Please design the seat of an adjustable stool. It must be round and at least 270 mm across, and comfortable at the edge for bare legs. Take the centre of its underside as datum, with up as positive.

Beneath it is a flat wooden boss, 30 mm thick, with a bearing face 146 mm across. The boss has four 5.5 mm holes on a 55 mm radius, for 5 x 50 screws driven from below with their heads 0.5 mm inside its underside. The spindle's tenon, 28.9 mm thick, stands up through the boss to +20. An 8 x 50 dowel crosses it and lies on the boss, from 0 to +8, at 45° to the screws. It must turn the spindle when the seat is turned with 7.5 N m.

The middle takes 1,600 N, and people perch 60 mm inside the edge. Rooms are heated and the air varies. The yearly number is 5,000.

The top should be plain, so every hole is cut from below and the thickness follows from that. The screws reach 20.5 mm into the seat and the tenon 20. At 30 mm thick, the 21.5 mm pilots leave 8.5 mm of wood above them, and the 21 mm socket leaves 9.

Beech boards are edge-glued into a panel, since one board of this width would cup as the air changes. The panel is routed to 300 mm and lacquered. Both edges are rounded to 12 mm for the legs, which still leaves 276 mm of flat top.

The socket is 29 mm wide, with 0.1 mm for glue. A slot 8 mm wide and 8 mm deep grips the dowel's sides and carries the torque, so the glue doesn't carry it alone. The slot is 58 mm long, which leaves the dowel 4 mm free at each end.

The part in CadQuery (millimetres):

```python
"""Seat. Beneath it a socket for the spindle, a slot for the cross pin, and pilot holes."""

import cadquery as cq

BOARD = 30
RIM_R = 12
SEAT_D = 300
THREAD_D = 36
THREAD_DEPTH = 3.5
SPIGOT_SOCKET = 21
PIN_D, PIN_LENGTH = 8, 50  # beech dowel across the spindle's tenon: it lies on the boss, tight in a slot of the seat
PILOT_D = 3.5
PILOT_OVER = 1  # a pilot hole runs on past the screw's tip
SEAT_SCREW, SEAT_SCREWS, SEAT_SCREW_R = 50, 4, 55  # from below, through the boss
SEAT_SCREW_START = 45  # degrees from the pin
SEAT_SCREW_SINK = 0.5  # the heads lie this far inside the boss's underside
ROOT_D = THREAD_D - 2 * THREAD_DEPTH
SEAT_PILOT = SEAT_SCREW + SEAT_SCREW_SINK - BOARD + PILOT_OVER


def round_board(diameter):
    """A disc with a rounded rim, its top face on z = 0."""
    return (
        cq.Workplane("XY")
        .circle(diameter / 2)
        .extrude(-BOARD)
        .edges("%CIRCLE")
        .fillet(RIM_R)
    )


underside = cq.Plane(origin=(0, 0, -BOARD), xDir=(1, 0, 0), normal=(0, 0, -1))
seat = (
    round_board(SEAT_D)  # four edge-glued boards, drawn as one
    .copyWorkplane(cq.Workplane(underside))
    .pushPoints([(0, 0)])
    .hole(ROOT_D, SPIGOT_SOCKET)
    .polarArray(SEAT_SCREW_R, SEAT_SCREW_START, 360, SEAT_SCREWS)
    .hole(PILOT_D, SEAT_PILOT)
    .pushPoints([(0, 0)])
    .slot2D(PIN_LENGTH + PIN_D, PIN_D)
    .cutBlind(-PIN_D)
)

result = seat
```
